The rotor core of an eight-pole servo motor is to be 30 mm long and built up on its shaft. Design the lamination.

About the shaft axis: the shaft's seat is 22.04 mm across, with a keyway 5 mm wide whose floor lies 9.5 mm from the axis. The keyway runs on past both ends of the core, where it stays empty and unbalances the shaft. Magnets 16 mm wide with flat backs sit at 21.5 mm radius, eight round the core, in two rows one behind the other. The rows must stand 7.5° apart, to cancel cogging. The magnets are bonded and need locating while the adhesive sets.

Peak torque is 7.1 N m, and speed reaches 4,500 r/min. We make 3,000 rotors a year and want a single design for the whole core.

Sixty sheets of 0.5 mm fill the 30 mm, which is 180,000 a year, so a progressive die stamps them from M400-50A strip with bonding varnish.

The 22 mm bore presses on the shaft with 0.04 mm interference. A tab 4.8 mm wide reaches in to 9.7 mm radius and keys the sheet. The eight flats are turned 3.75° from that tab. Half the sheets go on turned over, so their flats stand 3.75° the other way, and the two rows come out 7.5° apart from one sheet.

Nibs 1 mm high stand between the flats, 0.3 mm from each side of a magnet, which leaves room for the 0.3 mm radius in the punched corners. Eight holes lie at 16 mm radius on the magnets' middle lines, where the flux divides and least of it runs round the core. Seven are 5 mm; the one opposite the tab is 5.3 mm and offsets the keyway.

CAD program (CadQuery, mm):

```python
"""Rotor sheet."""

import math
import cadquery as cq

SHEET = 0.5
SHEET_CORNER = 0.3
POLES, STAGGER = 8, 7.5
CORE_BORE = 22
CORE_FLAT = 21.5
CORE_NIB = 1
CORE_HOLE = 5
CORE_HOLE_R = 16
TAB_W = 4.8
TAB_AT = 9.7
MAGNET_W = 16
CORE_BALANCE_HOLE = 5.3  # the hole opposite the tab is larger, and balances the core's keyway


def polar(r, angle):
    return r * math.cos(math.radians(angle)), r * math.sin(math.radians(angle))


def turned(corners, angle):
    c, s = polar(1, angle)
    return [(x * c - y * s, x * s + y * c) for x, y in corners]


def rotor_corners():
    """Eight flats for the magnets, with a nib between each two."""
    half, nib = MAGNET_W / 2 + SHEET_CORNER, CORE_FLAT + CORE_NIB
    flat = [(nib, -half), (CORE_FLAT, -half), (CORE_FLAT, half), (nib, half)]
    return [corner for k in range(POLES) for corner in turned(flat, k * 360 / POLES + STAGGER / 2)]


tab = (
    cq.Workplane("XY")
    .box(2, TAB_W, SHEET, centered=(True, True, False))
    .edges("|Z")
    .fillet(SHEET_CORNER)
    .translate((TAB_AT + 1, 0, 0))
)

result = (
    cq.Workplane("XY")
    .polyline(rotor_corners())
    .close()
    .extrude(SHEET)
    .edges("|Z")
    .fillet(SHEET_CORNER)
    .faces(">Z")
    .workplane(origin=(0, 0, 0))
    .hole(CORE_BORE)
    .union(tab)
    .faces(">Z")
    .workplane(origin=(0, 0, 0))
    .polarArray(CORE_HOLE_R, STAGGER / 2, 360, POLES)
    .hole(CORE_HOLE)
    .faces(">Z")
    .workplane(origin=(0, 0, 0))
    .pushPoints([polar(CORE_HOLE_R, 180 + STAGGER / 2)])
    .hole(CORE_BALANCE_HOLE)
)
```
